The lower half of the gearbox that turns a robot vacuum's side brush. The origin is the brush's axis at floor level, z up.

- Output gear: 31 mm across its tips, z 22 to 25.5. Its hub hangs down to z 8.6 and tapers from 9 to 8.7 mm. This part is its main bearing.
- Middle gear: 24.6 mm across, up to z 29.1, on a fixed 2 × 12 mm pin at (−15.2, 8.8) that starts at z 20. Its lower face is at z 22.
- Motor pinion: 5.8 mm across, at (−16.5, −5.5), z 25.9 to 29.2. The motor's two screw heads, 4 mm across, hang from the cover down to z 28 at (−24.5, −4.8) and (−8.5, −6.2); the wall must clear them too.
- Teeth are module 0.4, so centres must hold in damp air.
- A flat cover closes the box at z 29.6. Screws of 2.6 mm pass through both into posts at (21.3, 3), (−22, 26) and (−22, −21), tops at z 28.4.
- The hub passes a 13.4 mm hole in the robot's floor; a felt ring seals below z 9.5.
- 180 rpm, 0.1 N m at stall. 200,000 a year.

With module 0.4 the play between teeth is only 0.08 mm, so a case that swells in damp air would spoil the mesh. Acetal takes up little water, and it is a good plain bearing for the hub as well. That saves a bush.

The bearing is a neck 13 mm across that reaches down through the robot's floor to z 9.5. Its bore is 12.4 mm long and tapers with the hub, so the 0.1 mm gap at each side stays even and the mould still releases. The long neck steadies the brush when an arm snags.

The wall and floor are 1.6 mm thick and follow the gears and the motor's screw heads in one smooth band. A boss holds the middle gear's pin in a tight 1.98 mm hole and carries the gear at z 21.9. Three ears 1.2 mm thick fill the space between posts and cover, so the same screws hold the box shut and fix it to the robot. It is injection moulded, parted at the rim.

The model, in CadQuery:

```python
"""Side case."""

import math
import cadquery as cq

DRAFT = 0.6
THIN = 1.6  # gear cases and ducts
LEAD_IN = 0.3
SMALL, MEDIUM, LARGE = 2.0, 2.6, 3.0  # thread-forming screws
THROUGH = {SMALL: 2.3, MEDIUM: 2.9, LARGE: 3.4}


def polar(radius, angle, centre=(0, 0)):
    return centre[0] + radius * math.cos(math.radians(angle)), centre[1] + radius * math.sin(math.radians(angle))


def heading(a, b):
    return math.degrees(math.atan2(b[1] - a[1], b[0] - a[0]))


def lean(height):
    """What the draft takes off a face over that height."""
    return height * math.tan(math.radians(DRAFT))


def centres(module, pinion, wheel):
    return module * (pinion + wheel) / 2


GEAR_PIN_D = 2
SIDE_STAGES = [(0.4, 12, 60), (0.4, 12, 76)]
SIDE_PIN = polar(centres(*SIDE_STAGES[1]), 150)
SIDE_MOTOR = polar(centres(*SIDE_STAGES[0]), 265, SIDE_PIN)
SIDE_ROOM = [((0, 0), 16.1), (SIDE_PIN, 12.9), (SIDE_MOTOR, 10.6)]
SIDE_SCREWS = [(21.3, 3), (-22, 26), (-22, -21)]
SIDE_FOOT, SIDE_FLOOR, SIDE_RIM, SIDE_EAR = 9.5, 20, 29.6, 1.2
SIDE_LOWER = (22, 25.5)
SIDE_HUB = 9


def level(z):
    return cq.Workplane("XY", origin=(0, 0, z))


def belt(z, *circles):
    """The outline at height z of a band round circles (centre, radius), listed anticlockwise."""
    pairs = list(zip(circles, circles[1:] + circles[:1]))
    ways = [heading(a, b) - math.degrees(math.acos((ra - rb) / math.dist(a, b))) for (a, ra), (b, rb) in pairs]
    wire = level(z)
    for i, ((centre, radius), before, way) in enumerate(zip(circles, ways[-1:] + ways, ways)):
        start = polar(radius, before, centre)
        middle = polar(radius, before + (way - before) % 360 / 2, centre)
        wire = wire.lineTo(*start) if i else wire.moveTo(*start)
        wire = wire.threePointArc(middle, polar(radius, way, centre))
    return wire.close()


def slot(z, a, b, width):
    return belt(z, (a, width / 2), (b, width / 2))


def bore(diameter, mouth, end, place=(0, 0), drafted=False):
    """The tool for a round hole from mouth down to end, with a lead-in chamfer. Short seats go without draft."""
    r = diameter / 2
    return (
        cq.Workplane("XZ")
        .polyline([
            (0, mouth),
            (r + LEAD_IN, mouth),
            (r, mouth - LEAD_IN),
            (r - drafted * lean(mouth - end), end),
            (0, end),
        ])
        .close()
        .revolve(360, (0, 0, 0), (0, 1, 0))
        .translate((*place, 0))
    )


def side_outline(z, more=0.0):
    return belt(z, *[(centre, radius + more) for centre, radius in SIDE_ROOM])


floor = SIDE_FLOOR + THIN
boss_top = SIDE_LOWER[0] - 0.1

case = side_outline(SIDE_RIM, THIN).extrude(SIDE_FLOOR - SIDE_RIM, taper=1)
for screw in SIDE_SCREWS:
    root = SIDE_PIN if screw[0] < SIDE_PIN[0] else (0, 0)
    case = case.union(slot(SIDE_RIM - SIDE_EAR, screw, root, 6.6).extrude(SIDE_EAR))

result = (
    case
    .cut(side_outline(SIDE_RIM).extrude(floor - SIDE_RIM, taper=DRAFT))
    .union(level(SIDE_FLOOR).circle((SIDE_HUB + 4) / 2).extrude(SIDE_FOOT - SIDE_FLOOR, taper=DRAFT))
    .union(level(floor).circle((SIDE_HUB + 3) / 2).extrude(boss_top - floor))
    .union(level(floor).pushPoints([SIDE_PIN]).circle(4.2 / 2).extrude(boss_top - floor))
    .cut(bore(SIDE_HUB + 0.2, boss_top, SIDE_FOOT, drafted=True))
    .cut(bore(GEAR_PIN_D - 0.02, boss_top, SIDE_FLOOR, SIDE_PIN))
    .cut(level(SIDE_RIM - SIDE_EAR).pushPoints(SIDE_SCREWS).circle(THROUGH[MEDIUM] / 2).extrude(SIDE_EAR))
)
```
